The voltage test point on an earthed rubber cable elbow needs a removable cover that keeps out water at 1 m depth and earths the electrode beneath it. All heights are from the boss's flat shoulder, 39 mm across. The conductive neck is 30 mm across and 9 mm high, with a 30.8 mm step over its first 1.2 mm and a bead, 31.6 mm across at its crest, from 4.5 to 6 mm. Two grooves in the neck, 1.5 mm wide and 1.1 mm deep, run from 1.5 mm up to its top and let the air out until the cover is all but home. The electrode's 15 mm end stands at 12 mm. A fitter pulls the cover off and pushes it back with a 10 mm thick hook on a stick, and the cabinet leaves 60 mm of height.

One moulding in conductive EPDM can seal, snap and earth, so no spring or contact is needed.

The bore is 28.5 mm and stretches 5% round the neck. Its mouth flares as it stretches, so it seals on the 30.8 mm step. To come off, the bore must stretch 11% over the bead; an inner groove 0.8 mm deep matches the bead and is shallow enough to strip off the mould's core. The wall is 6.25 mm thick to give the snap its force, which is still to be tested against warm, trapped air.

A pad in the middle of the floor, 10 mm across, reaches down to 10.6 mm. The electrode at 12 mm therefore squeezes it by 1.4 mm, which keeps contact. On top, a 10 mm thick ring with a 13 mm hole takes the hook. The whole cap is 42.5 mm high.

The model, in FreeCAD:

```python
"""Test cap. Up is +X: the boss's shoulder is at x = 32, and the test point's axis at y = -67, z = 0."""

import math

import FreeCAD as App
import Part
from FreeCAD import Vector

RIM_BLEND = 0.6
SHOULDER_BLEND = 6
TEST_Y = -67
BOSS_X = 32
NECK_R = 15
BEAD_X, BEAD_L, BEAD_H = 36.5, 1.5, 0.8
CAP_R, CAP_SHOULDER_X, CAP_TOP_R, CAP_TOP_X, CAP_BLEND = 20.5, 45, 17, 52, 1.5
CAP_GRIP, CAP_FLOOR_X, CAP_PAD_R, CAP_PRESS = 0.75, 47, 5, 1.4
PULL_X, PULL_R, PULL_HOLE_R, PULL_T = 59.5, 15, 6.5, 10
ELECTRODE_X = 22
ELECTRODE_L = 22


def outline(points):
    """A face through corners (x, y) or rounded corners (x, y, radius)."""
    corners = [Vector(p[0], p[1], 0) for p in points]
    starts, ends, arcs = [], [], []
    for i, p in enumerate(points):
        corner = corners[i]
        if len(p) == 2:
            starts.append(corner)
            ends.append(corner)
            arcs.append([])
            continue
        radius = p[2]
        back = (corners[i - 1] - corner).normalize()
        ahead = (corners[(i + 1) % len(corners)] - corner).normalize()
        half = back.getAngle(ahead) / 2
        start = corner + back * (radius / math.tan(half))
        end = corner + ahead * (radius / math.tan(half))
        middle = corner + (back + ahead).normalize() * (radius / math.sin(half) - radius)
        starts.append(start)
        ends.append(end)
        arcs.append([Part.Arc(start, middle, end).toShape()])
    edges = []
    for i in range(len(points)):
        edges += [Part.makeLine(ends[i - 1], starts[i])] + arcs[i]
    return Part.Face(Part.Wire(edges))


def on_test_axis(*points):
    """A half section (x, radius) revolved about the test point's axis."""
    face = outline(points).translated(Vector(0, TEST_Y, 0))
    return Part.makeSolid(face.revolve(Vector(0, TEST_Y, 0), Vector(1, 0, 0), 360))


def neck(r):
    """The part of the cap's bore with the groove for the neck's snap bead."""
    return [(BEAD_X, r), (BEAD_X + 0.2, r + BEAD_H), (BEAD_X + 0.5, r + BEAD_H), (BEAD_X + BEAD_L, r)]


def cap_room():
    """Grips the neck all round; the pad on its floor presses on the electrode and earths it."""
    bore_r, pad_x = NECK_R - CAP_GRIP, ELECTRODE_X + ELECTRODE_L - CAP_PRESS
    return on_test_axis((BOSS_X, 0), (BOSS_X, bore_r), *neck(bore_r), (CAP_FLOOR_X, bore_r, CAP_BLEND),
                        (CAP_FLOOR_X, CAP_PAD_R + 1), (pad_x, CAP_PAD_R), (pad_x, 0))


# pull tab
z = -PULL_T / 2
tab_x = PULL_X - PULL_R - 1
low, high = TEST_Y - PULL_R, TEST_Y + PULL_R
sides = Part.makePolygon([Vector(PULL_X, high, z), Vector(tab_x, high, z),
                          Vector(tab_x, low, z), Vector(PULL_X, low, z)])
tip = Part.Arc(Vector(PULL_X, low, z), Vector(PULL_X + PULL_R, TEST_Y, z), Vector(PULL_X, high, z)).toShape()
pull = Part.Face(Part.Wire(sides.Edges + [tip])).extrude(Vector(0, 0, PULL_T))
pull = pull.cut(Part.makeCylinder(PULL_HOLE_R, PULL_T, Vector(PULL_X, TEST_Y, z)))
rims = [e for e in pull.Edges if abs(abs(e.CenterOfMass.z) - PULL_T / 2) < 1e-4]
pull = pull.makeFillet(CAP_BLEND, rims)

body = on_test_axis((BOSS_X, 0), (BOSS_X, CAP_R, RIM_BLEND), (CAP_SHOULDER_X, CAP_R, SHOULDER_BLEND),
                    (CAP_TOP_X, CAP_TOP_R, CAP_BLEND), (CAP_TOP_X, 0))
cap = pull.fuse(body).removeSplitter()
cap = cap.cut(cap_room()).removeSplitter()

result = cap
Part.show(result)
```
